- Closes a small circuit board worn at the wrist, where a sensor glove's wires meet its output cable.
- Datum: the board's top is z = 0, the header's front pin row x = 0, x up the arm.
- The board under it runs from x = -1.4 to 12.4 and is 46 wide, with M2 clearance holes at (2, ±19.9). Screw heads are 3.8 across and 2 high.
- The pin header's body stands in front, its back at x = -1.5; it is 33 wide and 5.1 high. Its pins run back over the board up to z = 4.13.
- An output socket, 34.5 wide, 2.6 high and 4.3 deep, ends flush with the board's back edge and must stay reachable.
- Sleeves rub over it; sweat.
- 10 a year.

The cover has to keep fingers and sweat off the pins and stay low under a sleeve. The pins reach 4.13 mm, so the inside is 4.6 mm high, and a 1.2 mm roof brings the outside to 5.8.

Its front is open. The cavity is 32.8 mm wide there, and the header's larger body closes it with a gap of 0.1 mm, so no front wall is needed. At the back, an opening of 35 by 2.9 mm leaves the socket 0.25 mm at each side and 0.3 above.

These gaps stop fingers but not sweat, which creeps through even 0.1 mm and along the dry seam on the board. The hood alone therefore doesn't keep the pins dry. The board's designer is asked for a conformal coating about 0.05 mm thick on the pins over the board and the solder joints on both its faces, with the contacts of header and socket masked. It goes on once the board is soldered and cleaned, before anything closes either face. The coated pins reach 4.18 mm, which leaves 0.42 under the roof.

The solid ends hold the two M2 screws. Their heads sit in 4.4 mm wells on seats 2.2 mm above the board, below the top face. The top edges are rounded to 0.6 mm and the corners to 2 mm, so sleeves slide over.

PA12 insulates and stands sweat. Sintering makes the hood with its wells and openings in one piece, without a mould for ten a year.

The model, in CadQuery:

```python
"""Cuff cover. A closed hood on the board. The harness header shuts its front, and the output socket looks out of its back."""

import cadquery as cq

EDGE_R = 0.6
LEAD_IN = 0.3
M2_CLEAR = 2.2
M2_WELL = 4.4
PITCH = 2.54
OUT_SOCKET = (4.3, 34.5, 2.6)
CUFF_STEP = -1.4
CUFF_BACK = 12.4
CUFF_NARROW = 34
CUFF_WIDE = 46
CUFF_R = 2
CUFF_SCREWS = [(2, 19.9), (2, -19.9)]
HOOD_H, HOOD_WALL, HOOD_ROOM, HOOD_SEAT = 5.8, 1.2, 35, 2.2  # the cover over the board
ONWARD = (False, True, False)

length = CUFF_BACK - CUFF_STEP
header_room = cq.Workplane("XY", origin=(CUFF_STEP, 0, 0)).box(
    length - HOOD_WALL, CUFF_NARROW - HOOD_WALL, HOOD_H - HOOD_WALL, centered=ONWARD
)
socket_room = cq.Workplane("XY", origin=(2 * PITCH, 0, 0)).box(
    length, HOOD_ROOM, OUT_SOCKET[2] + LEAD_IN, centered=ONWARD
)
cover = (
    cq.Workplane("XY", origin=(CUFF_STEP, 0, 0))
    .box(length, CUFF_WIDE, HOOD_H, centered=ONWARD)
    .edges("|Z")
    .fillet(CUFF_R)
    .faces(">Z")
    .edges()
    .fillet(EDGE_R)
    .cut(header_room)
    .cut(socket_room)
    .faces(">Z")
    .workplane(origin=(0, 0, HOOD_H))
    .pushPoints(CUFF_SCREWS)
    .cboreHole(M2_CLEAR, M2_WELL, HOOD_H - HOOD_SEAT)
)

result = cover
```
